Right cover of a small robot's twin-motor gearbox. Origin: output shaft's axis at the robot's centre plane; x forward, y outward, z up.

- Centre housing: joint at y 7.55. Pilots for 2.9 x 13 mm tapping screws with 5.5 mm heads at x 26, z ±8.6, and, on a boss that ends at y 15, at x -11.6, z -8.7; 1.7 mm pin holes at x 22, z ±9.9.
- Output bearing: flanged eyelet, 4 mm diameter, 3 mm long, seat face y 19.7; 80 N in a jam.
- Two idle eyelets: x -11.6, z 8.4, and x -14.3, z 0; seat face y 16.8. Each takes a spacer from the centre housing, which ends at y 21.2.
- Countershaft: 3.5 mm diameter, x 13.5, ending at y 20.5; its gears stop at y 18.45.
- Gears reach 11 mm radius on both shafts.
- Motor: 25 mm long, 20 high, 15 across flats; rear face x 30, with a boss of 6 mm diameter, 1.6 mm long; axis y 7.55. Removable forwards.
- Hangs from a 3 mm screw at x 7, y 25, under a plate at z 12 that reaches in to y 20.5; deck above at z 13.5, where a board screw's head, 5.4 mm wide, may come down to z 12 at x -10.5, y 16.6; side wall at y 29.5. Stall torque 0.45 N m.
- 2,000 a year.

So many seats in one piece call for a moulding; ABS with walls of about 1.8 mm and 1° of draft does it.

The deck above is at 13.5 mm and the gears reach 11 mm, so a 1.8 mm wall between would have only 0.35 mm on each side, before draft and warp. At the board screw's head, 12 - 11 = 1 mm is left, too little for a level wall. The gear room is therefore open above, and below it only a strip of floor reaches in from the side wall, so dust can get in.

Eyelet seats are 3.95 mm, 0.05 mm tight. The output seat runs out through a boss that stands 2.5 mm proud of the side. The countershaft has a blind seat of 3.6 mm, with a boss to y 18.45 as the gears' stop. Two 1.5 mm pins locate the joint.

A collar holds the motor's shaft end. Behind its far end catches a clip, 6 mm wide and 2.3 mm thick, with a 1.2 mm barb; lifting it frees the motor. The barb's face leans 0.15 mm towards the motor, against the mould's draw, so an ejector under the barb must lift the clip off the core first.

The ear is 3 mm thick. Its screw hole runs on as a slot that widens in through the wall, so the mould's core can form it.

CAD program (build123d, mm):

```python
"""Right housing. From the brief's origin, x points backward, y down and z outward; make_left_housing draws the mirror image, with y up."""

import math
from build123d import *

DRAFT = 1
SLOPE = math.tan(math.radians(DRAFT))
LEAD_IN = 0.3  # chamfer of pin ends and bores
HOLE_D = 3.2  # clears 4-40 and M3 (ISO 273, fine)
REAR_BOLT = (74, 25)
DRIVE = (81, 32)
MODULE = 0.5
SMALL_TEETH = 12
LARGE_TEETH = 42
CENTRES = MODULE * (SMALL_TEETH + LARGE_TEETH) / 2
SPUR_L = 7.3
CROWN_L = 8.25
CROWN_AT = 2.7  # from the robot's centre plane
END_PLAY = 0.1  # at each thrust face, three to a shaft
COUNTER_SEAT_D = 3.6
COUNTER_SEAT_Z = 20.6
EYELET_L = 3
EYELET_SEAT_D, SHAFT_CLEAR_D = 3.95, 3.8  # an eyelet is pressed in; a gear or spacer traps its flange
MOTOR_D = 20
MOTOR_FLAT = 15
MOTOR_L = 25
MOTOR_BOSS = (6, 1.6)
MOTOR_X, MOTOR_Y = -30, 7.55  # shaft-end face from the output shaft; axis from the centre plane
BOX_H, BOX_Z, PLATE_WALL = 12, 21.5, 1.8  # half height, half width
BOX_TAIL = ((14.2, BOX_H), (17.8, 0), (14.2, -BOX_H))
BOX_TAIL_R = 3
COLLAR_X, OPENING_X, SHOULDER_X = -39, -21, -19.5
BULKHEAD_T, SEAT_GAP = 1.5, 0.1
NOSE_Z, SCREW_SEAT_Z, POCKET = 15, 14.4, (-29, -23)  # the end of the tail screw's boss, the nose screws' seat, and that seat's length
COLLAR_BEVEL = (7.2, 11)  # y where it meets the cheek, z where it meets the top
CHEEK_X, CHEEK_Y = -48, (7, 3.4)
CLIP_W, CLIP_T, CLIP_STEP, CLIP_NOSE = 6, 2.3, 1.6, 3.4
CLIP_BARB, CLIP_PLAY, CLIP_UNDERCUT = 1.2, 0.1, 0.15  # the barb bears with its tip, so a knock can't cam it open
FLOOR_T, FLOOR_GAP, FLOOR_NOTCH = 1.4, (5.5, 16.5), 9  # the notch clears the final gear
BOSS_R, OUTPUT_BOSS_R, OUTER_BOSS_Z = 3, 3.7, 24
SPARE_BOSS_Z = (5.4, 16.8)
SPARE_SHAFTS = ((11.6, 8.4), (14.3, 0))  # spare seats, idle in this chassis: their spacers brace the tail and fence in the gears
NOSE_SCREWS, TAIL_SCREW = ((-26, 8.6), (-26, -8.6)), (11.6, -8.7)
SCREW_CLEAR_D = 3.1
PINS, PIN_D, PIN_L, PIN_BOSS_R = ((-22, 9.9), (-22, -9.9)), 1.5, 2, 1.8
BOSS_WEB = 2  # joins each nose screw's boss fully to the bulkhead, the wall and the pin's boss
EAR_T, EAR_BASE, EAR_R = 3, 11.5, 3
BOX_INSIDE = BOX_Z - PLATE_WALL
CHEEK_Z = MOTOR_Y + MOTOR_FLAT / 2 + SEAT_GAP
CHEEK_OUT = CHEEK_Z + PLATE_WALL
CLIP_X = MOTOR_X - MOTOR_L
EAR_X = REAR_BOLT[0] - DRIVE[0]
SECOND_AT = CROWN_AT + CROWN_L + END_PLAY
DOWN = (Align.CENTER, Align.CENTER, Align.MAX)


def both_sides(*points):
    return [(x, side * y) for x, y in points for side in (-1, 1)]


def polar(radius, angle):
    return Vector(radius * math.cos(angle), radius * math.sin(angle))


def outline(points, plane=Plane.XY):
    """A straight-sided sketch."""
    with BuildSketch(plane) as sketch:
        with BuildLine():
            Polyline(*points, close=True)
        make_face()
    return sketch.sketch


def discs(places, radius, z):
    with BuildSketch(Plane.XY.offset(z)) as sketch:
        with Locations(*places):
            Circle(radius)
    return sketch.sketch


def mouths(places, diameter, z, way):
    """The lead-ins of bores that open at z; way is 1 where they open upward, -1 downward."""
    with BuildPart() as cones:
        with Locations(*(Plane((x, y, z), z_dir=(0, 0, way)) for x, y in places)):
            Cone(diameter / 2 - LEAD_IN, diameter / 2 + LEAD_IN, 2 * LEAD_IN, align=DOWN)
    return cones.part


def housing_outline(front_x, z):
    with BuildSketch(Plane.XY.offset(z)) as sketch:
        Polygon((front_x, BOX_H), (front_x, -BOX_H), *BOX_TAIL[::-1], align=None)
        fillet(sketch.vertices().filter_by_position(Axis.X, 0, BOX_Z), BOX_TAIL_R)
    return sketch.sketch


def panel(x0, x1, y0, y1, z):
    with BuildSketch(Plane.XY.offset(z)) as sketch:
        with Locations(((x0 + x1) / 2, (y0 + y1) / 2)):
            Rectangle(abs(x1 - x0), abs(y1 - y0))
    return sketch.sketch


def motor_section(grow, plane):
    with BuildSketch(plane) as sketch:
        Circle(MOTOR_D / 2 + grow)
        Rectangle(2 * MOTOR_D, MOTOR_FLAT + 2 * grow, mode=Mode.INTERSECT)
    return sketch.sketch


MOTOR_FACE = Plane((MOTOR_X, 0, MOTOR_Y), (0, 1, 0), (1, 0, 0))
SIDE_FACE = [(SHOULDER_X, BOX_Z), (POCKET[1], NOSE_Z + 1), (POCKET[1] - 0.1, SCREW_SEAT_Z), (POCKET[0], SCREW_SEAT_Z), (POCKET[0] - 0.2, CHEEK_OUT)]


def collar_bevel(side):
    """What the slanted face takes off the motor's collar."""
    with BuildPart() as bevel:
        loft([panel(COLLAR_X - 0.5, MOTOR_X - 0.6, side * BOX_H, side * (BOX_H + 4), COLLAR_BEVEL[1]),
              panel(COLLAR_X - 1, MOTOR_X - 0.5, side * COLLAR_BEVEL[0], side * (BOX_H + 5), CHEEK_OUT)], ruled=True)
    return bevel.part


def motor_pocket():
    """The room for a motor, with draft on the face that it stands on."""
    with BuildPart() as pocket:
        extrude(motor_section(SEAT_GAP, MOTOR_FACE), MOTOR_L, both=True)
        split(bisect_by=Plane((MOTOR_X, 0, CHEEK_Z), z_dir=(1, 0, SLOPE)), keep=Keep.BOTTOM)
    return pocket.part


def ear():
    """The lug by which the gearbox hangs under a bracket's flange."""
    with BuildPart() as lug:
        with BuildSketch(Plane.XZ.offset(-BOX_H)):
            with Locations((EAR_X, REAR_BOLT[1])):
                Circle(EAR_R)
            Polygon((EAR_X - EAR_BASE / 2, BOX_Z), (EAR_X + EAR_BASE / 2, BOX_Z),
                    *(Vector(EAR_X, REAR_BOLT[1]) + polar(EAR_R, math.radians(a)) for a in (35, 145)), align=None)
        extrude(amount=EAR_T)
        extrude(panel(EAR_X - EAR_BASE, EAR_X + EAR_BASE, BOX_H - EAR_T, BOX_H, BOX_Z), EAR_BASE, taper=DRAFT, mode=Mode.INTERSECT)
    return lug.part


def ear_slot():
    """The slot widens in through the wall, so that the mould's core can form it."""
    half = HOLE_D / 2
    with BuildPart() as slot:
        with BuildSketch(Plane.XZ.offset(-BOX_H)):
            with Locations((EAR_X, REAR_BOLT[1])):
                Circle(half)
                Trapezoid(HOLE_D + 2 * EAR_BASE * SLOPE, EAR_BASE, 90 - DRAFT, align=(Align.CENTER, Align.MAX))
        extrude(amount=EAR_T)
    return slot.part


def boss_webs(z):
    with BuildSketch(Plane.XY.offset(z)) as webs:
        start = MOTOR_X + BULKHEAD_T / 2
        with Locations(*both_sides((start, BOX_H - PLATE_WALL))):
            Rectangle(PINS[0][0] - start, BOSS_WEB, align=(Align.MIN, Align.CENTER))
    return webs.sketch


def make_left_housing():
    inside, nose_in = BOX_H - PLATE_WALL, NOSE_Z - PLATE_WALL
    far, depth = 2 * BOX_H, BOX_Z - MOTOR_Y
    clip_in, clip_out = CHEEK_Z + CLIP_STEP, CHEEK_Z + CLIP_STEP + CLIP_T
    barb, tip = CLIP_X - CLIP_PLAY, CHEEK_Z - SEAT_GAP - CLIP_BARB
    thrust = SECOND_AT + SPUR_L + END_PLAY
    with BuildPart() as housing:
        extrude(housing_outline(COLLAR_X, BOX_Z), -depth, taper=DRAFT)
        # rooms for the gears, the pinion and the motor
        extrude(outline([(far, 0), (far, BOX_INSIDE), (SHOULDER_X + 1.2, BOX_INSIDE), (OPENING_X + 1, NOSE_Z),
                         (OPENING_X + 0.2, NOSE_Z), (OPENING_X - 0.1, 0)], Plane.XZ), far, both=True, mode=Mode.SUBTRACT)
        extrude(panel(MOTOR_X + BULKHEAD_T + SEAT_GAP, 0, -inside + SEAT_GAP, inside - SEAT_GAP, nose_in), -depth, taper=-DRAFT, mode=Mode.SUBTRACT)
        add(motor_pocket(), mode=Mode.SUBTRACT)
        with BuildSketch(MOTOR_FACE):
            Circle(MOTOR_BOSS[0] / 2 + SEAT_GAP / 2)
        extrude(amount=BULKHEAD_T + 1, mode=Mode.SUBTRACT)
        extrude(panel(OPENING_X - 0.5, TAIL_SCREW[0], 2 * SEAT_GAP - BOX_H, FLOOR_T - BOX_H, BOX_INSIDE), FLOOR_GAP[1] - BOX_INSIDE, taper=DRAFT)
        extrude(panel(-FLOOR_NOTCH / 2, FLOOR_NOTCH / 2, -BOX_H, 0, BOX_INSIDE), -depth, taper=-DRAFT, mode=Mode.SUBTRACT)
        # bosses
        extrude(discs(NOSE_SCREWS, BOSS_R, nose_in), MOTOR_Y - nose_in, taper=DRAFT)
        extrude(discs(PINS, PIN_BOSS_R, NOSE_Z), MOTOR_Y - NOSE_Z, taper=DRAFT)
        extrude(boss_webs(nose_in), MOTOR_Y - nose_in)
        extrude(discs(PINS, PIN_D / 2, MOTOR_Y), -PIN_L, taper=DRAFT)
        chamfer(housing.edges().group_by(Axis.Z)[0], LEAD_IN)
        extrude(discs([TAIL_SCREW], BOSS_R, BOX_INSIDE), NOSE_Z - BOX_INSIDE, taper=DRAFT)
        extrude(discs([(-CENTRES, 0)], BOSS_R, BOX_INSIDE), thrust - BOX_INSIDE, taper=DRAFT)
        extrude(discs(SPARE_SHAFTS, BOSS_R, BOX_INSIDE), SPARE_BOSS_Z[1] - BOX_INSIDE, taper=DRAFT)
        extrude(discs(SPARE_SHAFTS, BOSS_R, BOX_Z), OUTER_BOSS_Z - BOX_Z, taper=DRAFT)
        extrude(discs([(0, 0)], OUTPUT_BOSS_R, BOX_Z), OUTER_BOSS_Z - BOX_Z, taper=DRAFT)
        extrude(discs(SPARE_SHAFTS, SHAFT_CLEAR_D / 2, BOX_Z), EYELET_L, both=True, taper=-DRAFT, mode=Mode.SUBTRACT)
        extrude(discs(SPARE_SHAFTS, EYELET_SEAT_D / 2, SPARE_BOSS_Z[1]), EYELET_L, mode=Mode.SUBTRACT)
        extrude(discs([(0, 0)], EYELET_SEAT_D / 2, BOX_INSIDE), OUTER_BOSS_Z - BOX_INSIDE, mode=Mode.SUBTRACT)
        extrude(discs([(-CENTRES, 0)], COUNTER_SEAT_D / 2, 0), COUNTER_SEAT_Z, mode=Mode.SUBTRACT)
        extrude(discs(NOSE_SCREWS, SCREW_CLEAR_D / 2, SCREW_SEAT_Z), -depth, taper=-DRAFT, mode=Mode.SUBTRACT)
        extrude(discs([TAIL_SCREW], SCREW_CLEAR_D / 2, BOX_Z), -depth, taper=-DRAFT, mode=Mode.SUBTRACT)
        add([mouths(SPARE_SHAFTS, EYELET_SEAT_D, SPARE_BOSS_Z[1], -1), mouths([(0, 0)], EYELET_SEAT_D, BOX_INSIDE, -1),
             mouths([(-CENTRES, 0)], COUNTER_SEAT_D, thrust, -1)], mode=Mode.SUBTRACT)
        # outer face and ear
        extrude(outline([*SIDE_FACE, (CHEEK_X, CHEEK_OUT), (CHEEK_X, far), (SHOULDER_X, far)], Plane.XZ), far, both=True, mode=Mode.SUBTRACT)
        add([collar_bevel(1), collar_bevel(-1)], mode=Mode.SUBTRACT)
        add(ear())
        add(ear_slot(), mode=Mode.SUBTRACT)
        # cheek, and the clip that catches behind the motor's end cap
        extrude(outline([(COLLAR_X + 1, -CHEEK_Y[0]), (COLLAR_X + 1, CHEEK_Y[0]), (CHEEK_X, CHEEK_Y[1]), (CHEEK_X, -CHEEK_Y[1])],
                        Plane.XY.offset(CHEEK_Z)), PLATE_WALL, dir=(0, 0, 1))
        extrude(outline([(CHEEK_X + CLIP_T, CHEEK_OUT), (CHEEK_X + CLIP_T - 0.2, clip_out), (barb - CLIP_NOSE / 2, clip_out), (barb - CLIP_NOSE, CHEEK_OUT),
                         (barb - CLIP_NOSE, clip_in), (barb - CLIP_NOSE + 0.1, CHEEK_Z + 0.4), (barb - 0.8, tip), (barb, tip), (barb - CLIP_UNDERCUT, clip_in),
                         (CHEEK_X, clip_in)], Plane.XZ), CLIP_W / 2, both=True)
    return housing.part


with BuildPart() as housing:
    mirror(make_left_housing(), Plane.XZ)

result = housing.part
```
